Each side of the loader has a long link between the tub and the lift arm, which guides the arm as it rises. Please design it.

Its two pivots are 73.2 mm apart. Both pins are 3.95 mm in diameter and sit in forks with a 5.6 mm gap. On the tub the fork's cheeks reach up to 5.2 mm from the pin's centre on the link's side; on the arm about 4 mm. The floor of the arm's fork is round and comes within 4.5 mm of the pin. The link swings from nearly level to about 58° above it, and the arm turns the other way by about 63°.

It takes about 30 N along its length, push or pull, from lifting and from driving into the heap. It is in plain view, so it should look like a machined link. Sand and damp. 600 a year.

Thirty newtons is little: across an eye with 15 mm² of metal beside the pin it makes 2 MPa. Weight, clearance and looks therefore decide the shape. I mill the link from aluminium 6061 flat bar in two set-ups and paint it green, with the bores plugged: the pins have only 0.05 mm of play in them, and a coat of paint would take that up.

The eyes are 5 mm thick, which leaves 0.3 mm a side in the forks, with 4 mm bores. Their ends are rounded to 3.5 mm radius, so they turn 1 mm clear of the fork's floor. Between them the bar thickens to 7 x 7 mm. That thicker part starts 5.6 mm from each pin's centre, just beyond the tub's cheeks, so it never meets them as the link swings.

A shallow panel, 4 mm wide and 0.8 mm deep, is milled into each side face for looks. It has rounded ends that a small end mill can cut. Both ends are alike, so the link can't be fitted the wrong way round.

The part in CadQuery (millimetres):

```python
"""Front link."""

from math import dist
import cadquery as cq

PIN = 4
LINK_FOOT, LINK_HEAD = (-9, 72.5), (64, 78)
EYE_W = 5
RELIEF = 0.8
LINK_W = 7

length = dist(LINK_FOOT, LINK_HEAD)

part = (
    cq.Workplane("XY")
    .slot2D(length + LINK_W, LINK_W)
    .pushPoints([(-length / 2, 0), (length / 2, 0)])
    .circle(PIN / 2)
    .extrude(EYE_W / 2, both=True)
    .union(cq.Workplane("XY").box(length - 11.2, LINK_W, LINK_W))
)

relief = (
    cq.Workplane("XY")
    .box(length - 15, 4, 2 * RELIEF)
    .edges("|Z")
    .fillet(1.6)
)
part = part.cut(relief.translate((0, 0, LINK_W / 2)))
part = part.cut(relief.translate((0, 0, -LINK_W / 2)))

result = part
```
